Design the toothed wheel by which a hand lever selects one of four swing widths on a ball launcher. Heights are from the base's top, angles from the shot direction, all about the wheel's axis.

- It drives a 56-tooth wheel, module 1, 20°, at 47 mm centres, with teeth from z 13 to 19.
- Below: a Ø8.2 socket in the base, its rim at z 12.9. Above: a deck with its underside at z 23.5 and a Ø10.3 hole.
- The lever sits from z 28 to 38. Its socket is a D, 9.8 across with the flat 3.65 from the axis at the top end, widening downward by 0.6° a side, and turned to 114°. A 2.9 mm tapping screw holds it.
- The settings lie at 0, 35, 70 and 130°, turning clockwise.
- A 4 mm ball at radius 12 and 120° presses up with 6.2 N.
- A fixed rib, 3.2 wide at radius 12, runs from −82° over 44° and up to z 15.5. It ends the travel; a hand may push 10 N on the 33 mm lever.

Wheel, shaft, stops and detent can all be one moulding. I choose acetal: it slides well against the base, deck and steel ball without grease.

The centre distance gives 47 × 2 − 56 = 38 teeth. A 2.5 mm web carries the rim and has two jobs. Four Ø2.4 holes at radius 12 catch the ball. It sinks in 0.4 mm and holds 6.2 N × 0.75 × 12 mm = 0.056 N m, under 2 N at the lever's end. A slot over 174° takes the 44° rib and leaves 130° of travel. At the stop, 10 N × 33 / 12 = 27.5 N bears on 3.2 × 2.5 mm, 3.4 MPa.

A Ø8 stub turns in the base. A shoulder ends 0.1 mm under the deck, so the wheel can't lift off the ball. The Ø10 shaft ends in a tapered D that keys the lever, with 0.05 mm of play a side. The shaft is cored from below to thin its walls, but they aren't even: 1.7 mm in the stub and 4.2 mm in the shoulder. The shoulder sets last, and the mould must hold its pressure until then, or voids form there.

The model, in build123d:

```python
"""Lever gear."""

import functools
import math
from build123d import *

CUT = Mode.SUBTRACT


def polar(radius, angle, about=(0, 0)):
    return about[0] + radius * math.cos(math.radians(angle)), about[1] + radius * math.sin(math.radians(angle))


BASE_WALL = 2.5
PILOT = 2.3
PIN_DRAFT = 0.6
Z_BASE = 95
Z_DECK = 121
SELECTOR_STAGE = (1, 38, 56)
SHIFT, BACKLASH = 0.3, 0.16  # profile shift of the small pinions; backlash in modules
LEVER_WAY = 114
MARKS = (0, 35, 70, 130)
SELECTOR_LEVEL, SELECTOR_WEB, SELECTOR_STUB, LEVER_SHAFT = (13, 19), 2.5, 8, 10  # the teeth's heights from the base's top; the web's thickness; diameters of stub and shaft
LEVER_SEAT = 28
LEVER_FLAT = 3.6
LEVER_SHAFT_TOP = 38
DETENT_R = 12
DETENT_WAY = 120
STOP_WAY = -82
STOP_SWEEP = 44
STOP_WIDE = 3.2
DETENT_HOLE = 2.4


def shape(points, z=0.0, on=Plane.XY, r=0.0):
    with BuildSketch(on.offset(z)) as sketch:
        with BuildLine():
            Polyline(*points, close=True)
        make_face()
        if r:
            fillet(sketch.vertices(), r)
    return sketch.sketch


def pegs(places, d, z0, z1, draft=0.6, mode=Mode.ADD, on=Plane.XY):
    """Drafted bosses, or cored holes: d across at z0, narrowing toward z1."""
    radii = d / 2, d / 2 - abs(z1 - z0) * math.tan(math.radians(draft))
    with Locations(*[on.location * Pos(x, y, (z0 + z1) / 2) for x, y in places]):
        if draft:
            Cone(*radii[:: 1 if z1 > z0 else -1], abs(z1 - z0), mode=mode)
        else:
            Cylinder(d / 2, abs(z1 - z0), mode=mode)


def holes(places, d, z0, z1, draft=0.0, on=Plane.XY):
    pegs(places, d, z0, z1, draft, CUT, on)


def pilots(places, mouth, end, d=PILOT, on=Plane.XY):
    holes(places, d, mouth, end, PIN_DRAFT, on)


AXIS = [(0, 0)]


def spun(profile, mode=Mode.ADD, arc=360):
    """A revolve of (radius, z) points about the z axis."""
    revolve(shape(profile, on=Plane.XZ), Axis.Z, arc, mode=mode)


def d_section(d, flat, z, turn=0):
    """A circle with a flat toward +x."""
    with BuildSketch(Plane.XY.offset(z).rotated((0, 0, turn))) as sketch:
        Circle(d / 2)
        with Locations((flat + d / 2, 0)):
            Rectangle(d, d, mode=CUT)
    return sketch.sketch


def d_taper(d, flat, small, large, turn=0, mode=CUT):
    """A drafted D: it has its size at the height small, and grows toward large."""
    more = abs(large - small) * math.tan(math.radians(PIN_DRAFT))
    loft([d_section(d, flat, small, turn), d_section(d + 2 * more, flat + more, large, turn)], ruled=True, mode=mode)


def arc_slot(radius, wide, start, sweep, z, about=(0, 0), on=Plane.XY):
    with BuildSketch(on.offset(z)) as sketch:
        with BuildLine(mode=Mode.PRIVATE):
            path = CenterArc(about, radius, start, sweep)
        SlotArc(path, wide)
    return sketch.sketch


def teeth(stage, wheel, z, phase=0.0):
    """Involute outline of a stage's pinion or wheel, 20 degrees, with a tooth at the angle phase."""
    module, count = stage[0], stage[2 if wheel else 1]
    shift = (-SHIFT if wheel else SHIFT) * (stage[1] < 17)
    pitch, pressure = module * count / 2, math.radians(20)
    base, tip, root = pitch * math.cos(pressure), pitch + module * (1 + shift), pitch - module * (1.25 - shift)

    def half(radius):
        angle = math.acos(min(base / radius, 1))
        thick = module * (math.pi / 2 + 2 * shift * math.tan(pressure) - BACKLASH / 2)
        return math.degrees(thick / pitch / 2 + math.tan(pressure) - pressure - math.tan(angle) + angle)

    start = max(base, root)
    radii, edges = (start, 0.58 * start + 0.42 * tip, tip), []
    for k in range(count):
        at = phase + 360 * k / count
        up, down = ([polar(r, at + side * half(r)) for r in radii] for side in (-1, 1))
        gap = polar(root, at + half(start)), polar(root, at + 360 / count - half(start))
        edges += [Edge.make_three_point_arc(*up), Edge.make_line(up[2], down[2]), Edge.make_three_point_arc(*down), Edge.make_line(*gap)]
        if start > root:
            edges += [Edge.make_line(down[0], gap[0]), Edge.make_line(polar(root, at - half(start)), up[0])]
    return Pos(0, 0, z) * Face(Wire(edges))


def gear(stage, wheel, level, phase=0.0):
    extrude(teeth(stage, wheel, level[0], phase), level[1] - level[0], dir=(0, 0, 1))


def selector_wheel(wheel, phase):
    low, high = SELECTOR_LEVEL
    gear(SELECTOR_STAGE, wheel, SELECTOR_LEVEL, phase)
    holes(AXIS, SELECTOR_STAGE[2 if wheel else 1] - 7, high, low + SELECTOR_WEB, 2)
    spun([(0, 2), (SELECTOR_STUB / 2 - 0.5, 2), (SELECTOR_STUB / 2 - 0.08, 2.5), (SELECTOR_STUB / 2 + 0.02, low), (0, low)])


@functools.cache
def make_lever_gear():
    low, top = SELECTOR_LEVEL[0], Z_DECK - BASE_WALL - Z_BASE - 0.1
    with BuildPart() as wheel:
        selector_wheel(False, 0)
        pegs(AXIS, 12.6, top, low + 1, -1)
        pegs(AXIS, LEVER_SHAFT, top, LEVER_SEAT, 0)
        d_taper(LEVER_SHAFT - 0.3, LEVER_FLAT, LEVER_SHAFT_TOP, LEVER_SEAT, LEVER_WAY, Mode.ADD)
        holes(AXIS, 4.6, 2, top - 0.5, 0.6)
        pilots(AXIS, LEVER_SHAFT_TOP, top + 2)
        extrude(arc_slot(DETENT_R, STOP_WIDE + 0.3, STOP_WAY, STOP_SWEEP + MARKS[-1], low), SELECTOR_WEB, mode=CUT)
        holes([polar(DETENT_R, DETENT_WAY + mark) for mark in MARKS], DETENT_HOLE, low, low + SELECTOR_WEB)
    return wheel.part


result = make_lever_gear()
```
